Each powered wheel of a rail car turns on its own short axle, which takes drive from a coupling on the inboard side. From the wheel's middle: the hub has a 110 mm bore and is 140 mm long; two bearings, 90 mm bore and 40 mm wide, sit 140 mm each way; lip seals for 105 mm run from 101 to 113 mm out on both sides. Inboard, a pressed sleeve of 86 mm bore covers 160 to 205 mm, and the coupling hub, 75 mm bore, 330 to 427 mm. The outboard bearing is clamped by an end plate with two M12 bolts, 64 mm apart. The wheel carries 95 kN and is pushed inboard by the rail with about 9.5 kN. It shares a 3,600 N m emergency stop with a second wheel, but takes it alone if that one slips. We make 120 a year.

Everything inboard of the wheel slides on from the coupling end, so the diameters rise in steps: 75, 82, 86, 90 and 105 mm. A 125 mm collar then stops the wheel, which is pressed on from the other end. The rail pushes the wheel inboard, straight against that collar.

Torque sets the coupling end. On the 75 mm seat, 3,600 N m is 96 kN at the surface. A 20 × 12 × 80 key has 60 mm of straight flank, 4.5 mm high in the hub, so it bears at about 356 MPa. That is high for a C45 key, but it comes only when the other wheel slips; a shared stop gives half. Torsion in the shaft is about 43 MPa.

I turn it from quenched and tempered C45 bar, 586 mm long, mill two keyways and grind the seats. A shallow relief at each shoulder lets the grinding wheel run out. Only the outboard end is tapped.

CAD program (build123d, mm):

```python
"""Driven axle."""

import math
from build123d import *

GAUGE = 1435  # between the heads of 38 kg/m rails
FLANGE_PLAY = 15
FLANGE_T = 25
RIM_W = 130
HUB_L = 140
WHEEL_Y = (GAUGE - FLANGE_PLAY) / 2 - FLANGE_T + RIM_W / 2
BEARING_BORE = 90
BEARING_W = 40
BEARING_Y = 140  # from the wheel's middle
JOURNAL_D = BEARING_BORE + 0.02  # m6
WHEEL_BORE = 110
SEAT_D = WHEEL_BORE + 0.09  # s6
SEAL_D = 105
SEAL_LEAD = (2.5, 7)  # radial and along: the 20 degree lead-in that DIN 3760 asks before a lip
AXLE_COLLAR_D, AXLE_COLLAR_W = 125, 15
AXLE_END = BEARING_Y + BEARING_W / 2 - 1  # 1 short, so that the end plate clamps the ring
LEAD_IN = 1
CENTRE_DEEP, CENTRE_ANGLE = 7, 60
RELIEF_W, RELIEF_DEEP = 3, 0.4  # lets the grinding wheel run out
WHEEL_KEY = (28, 16, 110, 10)  # DIN 6885: width, height, length, depth in the shaft
COUPLING_KEY = (20, 12, 80, 7.5)
KEY_GRIP = 0.05  # a shaft's keyway is P9
RETAINER_PITCH = 64
RETAINER_TAP = 22
COUPLING_Y = 320  # where the two flanges meet
COUPLING_BORE = 75
COUPLING_L = 100
COUPLING_GAP = 6
COUPLING_SEAT = COUPLING_BORE + 0.04  # n6
DRIVEN_END = WHEEL_Y - COUPLING_Y - COUPLING_GAP / 2
SEAL_SLEEVE_L, SEAL_SLEEVE_BORE, DRIVEN_BODY_D = 45, 86, 82
SLEEVE_SEAT = SEAL_SLEEVE_BORE + 0.09
BOTH = (-1, 1)


def lead_in(d):
    """Radial and along, on the edge of a step of this diameter."""
    return SEAL_LEAD if d == SEAL_D else (LEAD_IN, LEAD_IN)


def shaft_outline(steps):
    """Radius and z along a shaft of steps (diameter, from, to): a lead-in on each edge, a relief at each shoulder."""
    points = []
    for k, (d, z0, z1) in enumerate(steps):
        for z, way, beside in ((z0, 1, k - 1), (z1, -1, k + 1)):
            if 0 <= beside < len(steps) and steps[beside][0] > d:
                end = [(d / 2 - RELIEF_DEEP, z), (d / 2 - RELIEF_DEEP, z + way * RELIEF_W), (d / 2, z + way * RELIEF_W)]
            else:
                end = [(d / 2 - lead_in(d)[0], z), (d / 2, z + way * lead_in(d)[1])]
            points += end[::way]
    return points


def keyed_shaft(steps, keyways):
    start, end, centre = steps[0][1], steps[-1][2], CENTRE_DEEP * math.tan(math.radians(CENTRE_ANGLE / 2))
    with BuildPart() as shaft:
        with BuildSketch(Plane.XZ):
            Polygon((0, start + CENTRE_DEEP), (centre, start), *shaft_outline(steps), (centre, end), (0, end - CENTRE_DEEP), align=None)
        revolve(axis=Axis.Z)
        for (width, height, length, depth), d, z in keyways:
            with BuildSketch(Plane.YZ.offset(d / 2 - depth)):
                with Locations((0, z)):
                    SlotOverall(length, width - KEY_GRIP, rotation=90)
            extrude(amount=height, mode=Mode.SUBTRACT)
    return shaft.part


SHOULDER = BEARING_Y - BEARING_W / 2
AXLE_STEPS = [
    (JOURNAL_D, -AXLE_END, -SHOULDER),
    (SEAL_D, -SHOULDER, -HUB_L / 2 - AXLE_COLLAR_W),
    (AXLE_COLLAR_D, -HUB_L / 2 - AXLE_COLLAR_W, -HUB_L / 2),
    (SEAT_D, -HUB_L / 2, HUB_L / 2),
    (SEAL_D, HUB_L / 2, SHOULDER),
    (JOURNAL_D, SHOULDER, AXLE_END),
]
DRIVEN_SHOULDER, SLEEVE_END = WHEEL_Y - COUPLING_Y - COUPLING_L, BEARING_Y + BEARING_W / 2 + SEAL_SLEEVE_L
DRIVEN_STEPS = [(COUPLING_SEAT, -DRIVEN_END, -DRIVEN_SHOULDER), (DRIVEN_BODY_D, -DRIVEN_SHOULDER, -SLEEVE_END), (SLEEVE_SEAT, -SLEEVE_END, -AXLE_END), *AXLE_STEPS]
AXLE_KEYWAYS = [(WHEEL_KEY, WHEEL_BORE, 0)]
DRIVEN_KEYWAYS = [*AXLE_KEYWAYS, (COUPLING_KEY, COUPLING_BORE, -(DRIVEN_END + DRIVEN_SHOULDER) / 2)]
RETAINER_HOLES = [(0, k * RETAINER_PITCH / 2) for k in BOTH]
steps = DRIVEN_STEPS
keyways = DRIVEN_KEYWAYS
tapped_ends = (1,)

with BuildPart() as shaft:
    add(keyed_shaft(steps, keyways))
    with Locations(*[(x, y, end * AXLE_END) for end in tapped_ends for x, y in RETAINER_HOLES]):
        Hole(12 / 2, RETAINER_TAP)

result = shaft.part
```
